Two of these plates, with two gearmotors clamped between them, form the rocking bogie on each side of a small rover: four a rover, 12,000 a year.

From the pivot centre, x rearward and z up:

- It turns on a 6 mm nylon journal. The inner plate has 3 mm of length between a fixed arm and a screw's collar.
- Axles at (±58.3, −58.3). Each gearmotor lies from its axle toward the pivot. Along that line: 7.5 mm boss at 0, 3.6 mm pip at 11.5, M3 screws at 20.3 (8.75 to each side), solder tabs at 48.5 to keep reachable.
- A fixed steel bracket, 9 mm wide, 1.5 mm thick and centred on x = 31, lies flat on the arm beside each plate and hangs down to z = 8.3. Its end is pointed, with flanks at 17°. It must stop the swing at 28° with the rear leg raised and at 30° with the front leg raised.
- Load: 40 N rearward on the front axle, also against the stop. It acts at the wheel's middle, 18 mm outboard of the outer plate. The gap between the two plates is 19 mm.

Both stops can be cut into the outline, so the plate needs no added piece. With the rear leg raised 28°, its upper edge slopes at 17°. A 34 mm wide leg then lies flat along one flank of the bracket's end. For the other direction a tooth on the apex meets the bracket's front edge at 30°, between z = 11 and 19.

The stop load is 40 N × 79 mm over a 25 mm lever, 125 N on two plates. Each bears on about 4 × 1 mm, so some 15 MPa if they share it evenly. The wheel's overhang can leave it all to the outer plate: 31 MPa, under a third of the 100 MPa or so that acrylic stands in compression.

The plate is laser-cut from 2.5 mm acrylic, which leaves 0.5 mm end play on the 3 mm journal. The pivot hole is 6.2 mm. Each leg has an 8 mm and a 4 mm hole to locate its gearbox, two 3.4 mm screw holes, and a 24 × 12 mm window for soldering. The wheel's overhang raises the wall load on the outer plate to as much as 40 × 40.75 / 21.5 = 76 N. Beside the window two strips, each 11 mm wide and 23 mm apart between centres, carry it. With the load square to the leg, each takes 76 × 41 / 23 = 135 N along its length, 4.9 MPa, and at its ends bends under 38 N × 12 mm / 50 mm³ = 9.1 MPa. Together that is a nominal 14 MPa in the plate's plane, a fifth of acrylic's 70 MPa. Tips narrow to 25 mm.

The model, in CadQuery:

```python
"""Bogie plate, drawn flat. Origin on the pivot, x to the rear; y here is the brief's z."""

from math import cos, radians, sin
import cadquery as cq

SHEET = 2.5
M3_CLEAR = 3.4
TYRE_R = 32.5
MOUNT_AT = 20.3
MOUNT_PITCH = 17.5
MODULE = 0.5
THIRD_PINION = (14, 14, 17.3)
OUTPUT = (32, 14.3, 17.3)
LAYSHAFT = MODULE * (OUTPUT[0] + THIRD_PINION[0]) / 2
LEG_ANGLE, LEG_W, TIP_W, TIP_END, TIP_R = 45, 34, 25, 11.5, 4
STEP_FROM, STEP_TO, STEP_R = 14, 20.5, 3
SHAFT_HOLE, PIP_HOLE = 8, 4
WINDOW_FROM, WINDOW_TO, WINDOW_W = 29, 53, 12
CORNER_R = 0.5  # in windows and notches
BOGIE_LEG = 82.5
PIVOT_X = -58
PIVOT_D = 6
PIVOT_PLAY = 0.2
BOGIE_RANGE = [-28, 30]
TOOTH_FACE, TOOTH_ROOT, TOOTH_R = (11, 19), (25, 80), 1  # heights at which it meets the bracket; angles of its root
BOGIE_SPAN = BOGIE_LEG * cos(radians(LEG_ANGLE))
PIVOT_Z = TYRE_R + BOGIE_LEG * sin(radians(LEG_ANGLE))
BRACKET_X = (-27, 31)  # from the rover's middle, like PIVOT_X; the first is the stop, 31 behind the pivot
BRACKET_W = 9


def along(origin, angle, x, y=0):
    """The point x along and y to the left of a line that leaves origin at angle."""
    c, s = cos(radians(angle)), sin(radians(angle))
    return origin[0] + x * c - y * s, origin[1] + x * s + y * c


BOGIE_LEGS = (((-BOGIE_SPAN, TYRE_R - PIVOT_Z), LEG_ANGLE), ((BOGIE_SPAN, TYRE_R - PIVOT_Z), 180 - LEG_ANGLE))


def leg_tip(axle, angle):
    """Corners round the stepped end of a leg, anticlockwise, each with its radius."""
    half = [(STEP_TO, LEG_W / 2, STEP_R), (STEP_FROM, TIP_W / 2, STEP_R), (-TIP_END, TIP_W / 2, TIP_R)]
    return [(along(axle, angle, x, y), r) for x, y, r in half + [(x, -y, r) for x, y, r in reversed(half)]]


def round_corner(body, point, radius):
    """The body with its upright edge nearest to point rounded."""
    nearest = cq.selectors.NearestToPointSelector((*point, SHEET / 2))
    return body.edges("|Z").edges(nearest).fillet(radius)


def rounded_outline(corners):
    """A sheet through corners (point, radius)."""
    outline = cq.Workplane("XY").polyline([point for point, _ in corners]).close().extrude(SHEET)
    for point, radius in corners:
        if radius:
            outline = round_corner(outline, point, radius)
    return outline


def motor_openings():
    """What a leg needs for its gearmotor: shaft hole, locating hole, two screw holes and the window over the tabs."""
    holes = (
        cq.Workplane("XY")
        .circle(SHAFT_HOLE / 2)
        .moveTo(LAYSHAFT, 0)
        .circle(PIP_HOLE / 2)
        .pushPoints([(MOUNT_AT, MOUNT_PITCH / 2), (MOUNT_AT, -MOUNT_PITCH / 2)])
        .circle(M3_CLEAR / 2)
        .extrude(SHEET)
    )
    window = (
        cq.Workplane("XY")
        .center((WINDOW_FROM + WINDOW_TO) / 2, 0)
        .rect(WINDOW_TO - WINDOW_FROM, WINDOW_W)
        .extrude(SHEET)
        .edges("|Z")
        .fillet(CORNER_R)
    )
    return holes.union(window)


apex = LEG_W / 2 / cos(radians(LEG_ANGLE))
outline = rounded_outline([*leg_tip(*BOGIE_LEGS[0]), ((0, -apex), CORNER_R), *leg_tip(*BOGIE_LEGS[1]),
                           ((0, apex), LEG_W / 2)])  # round apex
roots = [(along((0, 0), angle, LEG_W / 2 - 1), 0) for angle in TOOTH_ROOT]
face = [(along((0, 0), BOGIE_RANGE[1], BRACKET_X[0] - BRACKET_W / 2 - PIVOT_X, z), TOOTH_R) for z in TOOTH_FACE]
tooth, openings = rounded_outline([roots[0], *face, roots[1]]), motor_openings()

plate = outline.union(tooth)
for point, _ in roots:
    plate = round_corner(plate, point, STEP_R)
plate = plate.faces(">Z").workplane(origin=(0, 0, SHEET)).hole(PIVOT_D + PIVOT_PLAY)
for axle, angle in BOGIE_LEGS:
    plate = plate.cut(openings.rotate((0, 0, 0), (0, 0, 1), angle).translate((*axle, 0)))

result = plate
```
